- Job: struck from behind, it scoops a golf ball (42.7 mm, 46 g) off the carpet and into the air.
- Datum: middle of its hinge line, 30 above the floor.
- Hinge: 4.4 mm journals, 4.7 long, on two faces 66.6 apart.
- Striker: 18.6 wide, 19.3 to 22.3 below; pushes forward with up to 150 N and stops 4 ahead.
- Rest: foam pads at 14.6 each side, faces 1 behind, 21 to 24 below.
- Swing: 30°, ended by rubber blocks 28.1 to 33.1 each side. Their faces rise 28° rearward on a line passing 2 below the hinge; 210 N each, acting 16 from the hinge.
- Return spring: hooks to a 2 mm pin 1.8 behind, 6.2 below.
- Keep clear: a 48 wide bar passing from 13 below to 1 above; a 12 mm roller, 64 long, with raised 13.4 mm bands up to 27.8 each side, axis 6.1 ahead and 8.5 above, which can move 2.2 back and 1.7 up.
- 16 a year.

The bar that passes through the middle leaves only a low blade and two side arms. I mill the whole flap from 7075-T6, then tumble and anodise it.

The blade is a wedge 5.8 high and 10.2 deep, with a front face at about 43° and a 0.7 mm lip that gets under the ball. Its underside hangs 4.9 above the floor. Its upright back, 1 behind the hinge, meets both the foam pads and the striker.

The arms are 4.5 thick and the flap 66.2 wide, which leaves 0.2 of play at each end. Above the hinge each arm runs on as a tail, up and back at 58°, behind the roller. After 30° the tails lie flat on the rubber.

They carry the hardest load: 8 mm from the hinge a tail is 4.5 x 3.7, so 210 × 8 / 10.3 = 163 MPa. 7075 yields at about 500.

The model, in build123d:

```python
"""Chip flap. Its origin is in the middle of its hinge line."""

import math
from build123d import *

def polar(r, angle, at=(0, 0)):
    return at[0] + r * math.cos(math.radians(angle)), at[1] + r * math.sin(math.radians(angle))


def turned(point, angle):
    return polar(point[1], angle + 90, polar(point[0], angle))


MOUTH_Y = -61
CHEEK_X = 38.5
SIDE_PLAY = 0.2
UPRIGHT_T = 5
UPRIGHT_X = CHEEK_X - SIDE_PLAY - UPRIGHT_T
FLAP_PIN = 4.5
HINGE = (-65, 30)
ARM_T, ARM_R, ARM_BACK, ARM_HOLE = 4.5, 3.3, 4, (1.8, -6.2, 2)
FLAP_W = 2 * (UPRIGHT_X - SIDE_PLAY)
BLADE_TIP, BLADE_EDGE, BLADE_TOP, BLADE_FILLET = (-9.2, -25.1), 0.7, (-3.8, -19.3), 2
HEEL_GAP = 3
TAIL_ANGLE, TAIL_ROOT, TAIL_L, TAIL_UNDER, TAIL_T = 58, 8, 21, -2, (3.7, 2.4)  # behind the roller; thickness at root and tip
DOWN = (Align.CENTER, Align.CENTER, Align.MAX)


def bore(d, depth, lead_in=0):
    Cylinder(d / 2, depth, align=DOWN, mode=Mode.SUBTRACT)
    if lead_in:
        Cone(d / 2, d / 2 + lead_in, lead_in, align=DOWN, mode=Mode.SUBTRACT)


def outline(corners, plane=Plane.XY):
    """A closed sketch through corners (x, y) or (x, y, radius)."""
    with BuildSketch(plane) as sketch:
        Polygon(*[c[:2] for c in corners], align=None)
        for x, y, radius in (c for c in corners if len(c) == 3):
            fillet(sketch.vertices().sort_by_distance((x, y, 0))[0], radius)
    return sketch.sketch


def mirrored(half):
    return half + [(-c[0], *c[1:]) for c in reversed(half)]


heel, tail = MOUTH_Y - HEEL_GAP - HINGE[0], lambda along, up=0: turned((along, TAIL_UNDER + up), TAIL_ANGLE)
armpit = tail(0)[1] + (ARM_BACK - tail(0)[0]) * math.tan(math.radians(TAIL_ANGLE))
corners = [BLADE_TIP, (heel, BLADE_TIP[1]), (heel, BLADE_TOP[1], 6.2), (ARM_BACK, BLADE_TOP[1] + 7, 5), (ARM_BACK, armpit, 6.2), (*tail(TAIL_L), 0.5),
           (*tail(TAIL_L, TAIL_T[1]), 1), (*tail(TAIL_ROOT, TAIL_T[0]), 6.2), (-ARM_R, ARM_R / 2, ARM_R), (-ARM_R, -10), (*BLADE_TOP, 6.2), (BLADE_TIP[0], BLADE_TIP[1] + BLADE_EDGE)]
gap = mirrored([(FLAP_W / 2 - ARM_T, BLADE_TOP[1], BLADE_FILLET), (FLAP_W / 2 - ARM_T, 2 * TAIL_L)])
with BuildPart() as part:
    extrude(outline(corners, Plane.YZ), FLAP_W / 2, both=True)
    extrude(outline(gap, Plane.XZ), 2 * TAIL_L, both=True, mode=Mode.SUBTRACT)
    with Locations(*[Pos(s * FLAP_W / 2, 0, 0) * Rot(0, s * 90, 0) for s in (1, -1)]):
        bore(FLAP_PIN, ARM_T, 0.2)
    with Locations(*[Pos(s * FLAP_W / 2, *ARM_HOLE[:2]) * Rot(0, s * 90, 0) for s in (1, -1)]):
        bore(ARM_HOLE[2], ARM_T)

result = part.part
```
